Hoses screw into this cover at the back of a 60 mm hydraulic motor, which sits in a 70 mm tube. Heights count from the face on the end plate.

- Fittings: two G3/8 with 24 mm hexagons, needing 12.5 mm of full thread and a flat seat of 23 mm or more, and one G1/8 drain with 8.5 mm of thread. All face rearward.
- The end plate has 6 mm feeds on radius 22, at 18° and 162°. On radius 6.5 it has ball seats at the same angles and a drain hole at 270°. The 4.76 mm balls sit with their centres at 1.4; each must lift about 0.75 mm and vent into its port.
- Three M7 x 50 screws, radius 22.5, at 90°, 234° and 306°, clamp 26 kN each on sealing rings 7.2 x 10.8 x 1. The housing's threads start 30 mm below the datum; screws must enter 10 to 14 mm.
- 225 bar; 5,000 a year.

Port depth sets the thickness. A 0.5 mm spot face, 14.5 mm of thread and the tap's lead take 17.1 mm, and a 19 mm disc leaves a 1.9 mm floor. The ports stand on radius 15.5, so their centres are 29.5 mm apart and 24 mm hexagons, 27.7 over corners, clear each other. A short slot through each floor opens the port to its feed.

The ball pockets are 5.5 mm across and 4.5 deep. They cut into the side of the ports, so a lifted ball vents there without extra drilling, and their roofs stop it after 0.75 mm. A deeper pocket joins the drain hole to the G1/8 thread.

Counterbores 11 mm deep leave 8 mm under the heads, so the screws enter the housing by 11 mm. Inside their 0.1 mm chamfers the sealing rings press at 26,000 / 45.2 = 575 MPa. C45 could yield, so the cover is turned from 42CrMo4 as sold.

CAD program (build123d, mm):

```python
"""Rear cover."""

from math import cos, radians, sin, tan
from build123d import *

BODY_D = 60
SEAM = 0.3  # chamfer at every joint
REAR_H = 19
REAR_EDGE = 1.5
LOBES = 5
STACK_R = 22.5  # circle of the screws, and of the five lobes in the motor's gear ring; a screw or an oil feed passes through each lobe
LOBE_ANGLES = [18 + k * 360 / LOBES for k in range(LOBES)]
FEED_ANGLES = [LOBE_ANGLES[0], LOBE_ANGLES[2]]  # ports A and B
BOLT_ANGLES = [a for a in LOBE_ANGLES if a not in FEED_ANGLES]
SINK_D = 11
M6 = 6
M6_CORE = 5
M7_CLEAR = 7.2
TAP_DEPTH, TAP_DRILL_DEPTH, DRILL_POINT = 14.5, 18, 140
REAR_SINK_H = 11
CHANNEL_W, CHANNEL_H, CHANNEL_R = 6.35, 3, 21.5
PORT_R, SPOT_D, SPOT_H = 15.5, 25, 0.5
PORT_D = 16.66
PORT_CORE = 15.08
PORT_THREAD_H, PORT_H = 14.5, 16.6  # 12.5 of full thread and the lead of a bottoming tap
DRAIN_R, DRAIN_ANGLE = 10.5, 270
DRAIN_D = 9.728
DRAIN_CORE = 8.8
DRAIN_THREAD_H = 10
DRAIN_H = 11.5
LEAK_R = 6.5
POCKET_D, POCKET_H, DRAIN_LINK_H = 5.5, 4.5, 8.5
ON = (Align.CENTER, Align.CENTER, Align.MIN)
UNDER = (Align.CENTER, Align.CENTER, Align.MAX)


def polar(r, angle, z=None):
    xy = (r * cos(radians(angle)), r * sin(radians(angle)))
    return xy if z is None else (*xy, z)


def circle_of(r, angles, z=None):
    return [polar(r, a, z) for a in angles]


def turned(profile):
    """A solid of revolution from (radius, z) corners."""
    with BuildPart() as body:
        with BuildSketch(Plane.XZ):
            Polygon(*profile, align=None)
        revolve(axis=Axis.Z)
    return body.part


def point_length(d):
    return d / 2 / tan(radians(DRILL_POINT / 2))


def drilling(d, depth):
    """A blind hole along -z that ends in the drill's point."""
    return turned([(0, 0), (d / 2, 0), (d / 2, -depth), (0, -depth - point_length(d))])


def tapped_hole(d=M6, length=TAP_DEPTH, core=M6_CORE, depth=TAP_DRILL_DEPTH):
    with BuildPart() as hole:
        add(drilling(core, depth))
        Cylinder(d / 2, length, align=UNDER)
    return hole.part


def disc(height, lower=SEAM, upper=SEAM):
    with BuildPart() as body:
        Cylinder(BODY_D / 2, height, align=ON)
        chamfer(body.edges().group_by(Axis.Z)[0], lower)
        chamfer(body.edges().group_by(Axis.Z)[-1], upper)
    return body.part


def radial_slots(inner, outer, width, angles, z, depth, corner=0):
    with BuildPart() as slots:
        with BuildSketch(Plane.XY.offset(z)):
            with Locations(*[Rot(Z=a) * Pos((inner + outer) / 2, 0) for a in angles]):
                SlotCenterToCenter(outer - inner, width)
        extrude(amount=-depth)
        if corner:
            fillet(slots.edges().group_by(Axis.Z)[0], corner)
    return slots.part


with BuildPart() as cover:
    add(disc(REAR_H, upper=REAR_EDGE))
    with Locations(*circle_of(STACK_R, BOLT_ANGLES, REAR_H)):
        CounterBoreHole(M7_CLEAR / 2, SINK_D / 2, REAR_SINK_H)
    with Locations(*circle_of(PORT_R, FEED_ANGLES, REAR_H)):
        for d, depth in ((SPOT_D, 0), (PORT_D, PORT_THREAD_H), (PORT_CORE, PORT_H)):
            Cylinder(d / 2, SPOT_H + depth, align=UNDER, mode=Mode.SUBTRACT)
    with Locations(polar(DRAIN_R, DRAIN_ANGLE, REAR_H)):
        add(tapped_hole(DRAIN_D, DRAIN_THREAD_H, DRAIN_CORE, DRAIN_H), mode=Mode.SUBTRACT)
    with Locations(polar(LEAK_R, DRAIN_ANGLE)):
        Cylinder(POCKET_D / 2, DRAIN_LINK_H, align=ON, mode=Mode.SUBTRACT)
    add(radial_slots(PORT_R, CHANNEL_R, CHANNEL_W, FEED_ANGLES, CHANNEL_H, CHANNEL_H), mode=Mode.SUBTRACT)  # from each port to its feed
    with Locations(*circle_of(LEAK_R, FEED_ANGLES)):  # a ball's pocket opens into the port's side
        Cylinder(POCKET_D / 2, POCKET_H, align=ON, mode=Mode.SUBTRACT)

result = cover.part
```
